A benchtop centrifuge spins two swinging buckets at 4,400 rpm. The yoke carries them. Its datum is the hub's flat top, 44 mm across, on which it sits; x points to the buckets.
- Hub: 27 mm spigot, with two 4 mm dowels at y = ±17.75 mm that stand up 6 mm. A handle clamps from above.
- Four trunnions: 20 mm shanks, 23.3 mm long, along y, at x = ±74 mm and 7 mm above the datum. Their shoulders sit at y = ±81.5 mm, and a screw with a 24 mm washer holds each from outside.
- Buckets: 161.6 mm long, reaching to 24.5 mm from the spindle. They lift out upward and swing out 90°.
- Load: 17 kN a bucket, so 8.5 kN outward on each trunnion, for 37,500 runs.
- Bowl: 163 mm in radius.
- It must allow balancing and go through a 121 °C autoclave.
- Output: 3,000 a year.

The two buckets pull against each other, so I let their forces meet directly. Each side arm is a tie between two opposite trunnions, and of the buckets' pull the spine and hub carry only the difference. The spine also holds the arms against their own pull. An arm with its trunnions weighs about 0.83 kg, centred 97 mm from the spindle: 0.83 x 0.097 x 461² = 17 kN. With 2 kN from the spine itself, that makes 19,000 / ((44 - 27) x 32) = 35 MPa on average beside the bore. The arms hang low, so their pull runs about 5 mm below the spine's middle and bends it: 17,000 x 5 / (17 x 32² / 6) = 29 MPa more at the underside. The bore's edge raises the two together about 2.2 times, to 140 MPa, which is still under a third of yield.

It is forged in 7075-T6, milled and hard anodised. The arms are 32 mm high. The trunnions lie only 7 mm above the underside, where a 20 mm hole would break out, so the arms deepen by 17 mm there and keep 14 mm under the hole. Spot faces outside leave seats 23.5 mm long, but the arm's curved edge trims them to 22 mm on the outward side, where the load bears: 8,500 / (20 x 22) = 19 MPa on average. I estimate local peaks of about 170 MPa in arms and seats, a third of yield, with a small contact peak of about 220 MPa at each seat's mouth; this is still to be tested.

The bays are open outward and leave each bucket 0.7 mm at either end. The spine is 34 mm wide and grows to 44 mm at the hub, 2.5 mm from the buckets. Four shallow 8 mm spots underneath are drilled deeper to balance it.

CAD program (build123d, mm):

```python
"""Yoke."""

from build123d import *

HUB_R = 22
SPIGOT_D = 27
DOWEL_R = 17.75
YOKE_T, YOKE_HALF, YOKE_BAR, YOKE_GAP, ARM_TIP, ARM_CREASE, ARM_DROP = 32, 124, 17, 81.5, (97, 96), 58, 3
ARM_BOSS, BOSS_RAMP = 17, (36, 22)  # the arms deepen round the trunnions
BALANCE_SPOTS, BALANCE_SPOT = [(x, y) for x in (-20, 20) for y in (-110, 110)], (8, 2)  # drilled deeper on the balancing machine
TRUNNION_R = 74
TRUNNION_UP = 7
SHANK_D = 20
SPOT_Y = 105
SPOT_D = 25
STANDING = (Align.CENTER, Align.CENTER, Align.MIN)


def turned(profile):
    """A solid of revolution about z, from (radius, height) corners; a third number rounds that corner."""
    with BuildPart() as part:
        with BuildSketch(Plane.XZ):
            add(rounded(profile))
        revolve(axis=Axis.Z)
    return part.part


def rounded(corners):
    """A polygon; a third number rounds that corner."""
    with BuildSketch() as outline:
        add(Face(Wire.make_polygon([c[:2] for c in corners])).located(Location()))
        for x, y, r in (c for c in corners if len(c) > 2):
            fillet(outline.vertices().sort_by_distance((x, y, 0))[0], r)
    face = outline.face()
    return face if face.normal_at().Z > 0 else -face


def holes(plane, places, d, depth, blind=False):
    """Cuts round holes to that depth on both sides of the plane, in the piece being built; a blind one ends in the drill's point."""
    tip = depth + 0.3 * d * blind
    hole = turned([(0, -tip), (d / 2, -depth), (d / 2, depth), (0, tip)])
    add([plane.location * Pos(*p) * hole for p in places], mode=Mode.SUBTRACT)


DOWELS = [(0, s * DOWEL_R) for s in (-1, 1)]
DOWEL_DEPTH = 6.5


def yoke_outline():
    (x, y), bar = ARM_TIP, YOKE_BAR
    with BuildSketch() as outline:
        with BuildLine():
            ThreePointArc((-x, y), (0, YOKE_HALF), (x, y))
            Line((x, y), (x, -y))
            ThreePointArc((x, -y), (0, -YOKE_HALF), (-x, -y))
            Line((-x, -y), (-x, y))
        make_face()
        bay = [(bar, -YOKE_GAP, 14), (bar, -40, 30), (HUB_R, -10, 20), (HUB_R, 10, 20), (bar, 40, 30), (bar, YOKE_GAP, 14), (x + 5, YOKE_GAP), (x + 5, -YOKE_GAP)]
        with PolarLocations(0, 2):
            add(rounded(bay), mode=Mode.SUBTRACT)
        fillet(outline.vertices().filter_by(lambda v: abs(v.X) > x - 0.1), 3)
    return outline.sketch


def yoke_belly():
    """The room under the yoke, between the bosses of its arms."""
    start, run = BOSS_RAMP
    return rounded([(-start - 2 * run, -2 * ARM_BOSS), (-start, 0, 10), (start, 0, 10), (start + 2 * run, -2 * ARM_BOSS)])


with BuildPart() as yoke:
    with BuildSketch(Plane.XY.offset(-ARM_BOSS)):
        add(yoke_outline())
    extrude(amount=ARM_BOSS + YOKE_T)
    with BuildSketch(Plane.XZ):
        add(yoke_belly())
        for s in (-1, 1):
            add(rounded([(s * ARM_CREASE, YOKE_T), (s * ARM_TIP[0], YOKE_T - ARM_DROP), (s * ARM_TIP[0], YOKE_T)]))
    extrude(amount=YOKE_HALF, both=True, mode=Mode.SUBTRACT)
    holes(Plane.XY, [(0, 0)], SPIGOT_D, YOKE_T)
    Cone(SPIGOT_D / 2 + 0.5, SPIGOT_D / 2, 0.5, align=STANDING, mode=Mode.SUBTRACT)  # lead-in
    holes(Plane.XY, DOWELS, 4.1, DOWEL_DEPTH + 1)
    holes(Plane.XY, BALANCE_SPOTS, *BALANCE_SPOT)
    seats = [(s * TRUNNION_R, TRUNNION_UP) for s in (-1, 1)]
    holes(Plane.XZ, seats, SHANK_D, YOKE_HALF)
    for s in (-1, 1):
        holes(Plane.XZ.offset(s * (SPOT_Y + 10)), seats, SPOT_D, 10)  # spot faces

result = yoke.part
```
